Inside a small aluminium rail on a solar heater's roof frame, screw heads and nuts need something to bear on. Eight places in each frame make 16,000 pieces a year.

- The rail is a channel with flanges 4.5 mm thick. From the screw's centre it is 11 mm to the open edge and 12 mm to the web, which has a 2 mm root radius.
- The screw is 5/16 UNC, 7.94 mm in diameter.
- It pulls with up to 9.6 kN in a gust.
- The piece must not spin while the screw or nut is tightened, because there is no room to hold it.
- At most 9.5 mm thick, or the screw won't fill its nut.
- Salt air; stainless screws.

The flat inside the flange is only about 21 mm wide, but it runs the whole length of the rail, so the washer is oblong. At 19 mm wide it ends 0.5 mm short of the root radius when centred, and 1.5 mm inside the open edge. Its 35 mm length spreads the load along the flange.

The length also stops it spinning: a corner lies nearly 20 mm from the screw and the web only 12, so the washer turns a little and then jams.

It is 8 mm thick, within the 9.5 mm allowed. Thickness alone makes it (8/4.5)³ = 5.6 times as stiff as the flange, and steel against aluminium nearly triples that.

The material is stainless 316, to match the screws in salt air. Laser-cutting from plate makes the outline, with 1 mm corners, and the 9 mm hole in one go, without a punch that would have to pierce stainless nearly as thick as the hole is wide. Tumbling takes off the burrs, and the washer is then blackened.

The model, in FreeCAD:

```python
"""Rectangular washer."""

import FreeCAD as App
import Part
from FreeCAD import Vector

HOLE_D = 9  # clearance for 5/16 UNC
WASHER_T = 8
OBLONG_L, OBLONG_W, WASHER_R = 35, 19, 1

washer = Part.makeBox(
    OBLONG_L, OBLONG_W, WASHER_T, Vector(-OBLONG_L / 2, -OBLONG_W / 2, 0)
)
vertical_edges = [
    e
    for e in washer.Edges
    if abs(e.Vertexes[0].Z - e.Vertexes[1].Z) > WASHER_T / 2
]
washer = washer.makeFillet(WASHER_R, vertical_edges)

hole = Part.makeCylinder(HOLE_D / 2, WASHER_T + 2, Vector(0, 0, -1))
result = washer.cut(hole)

Part.show(result)
```
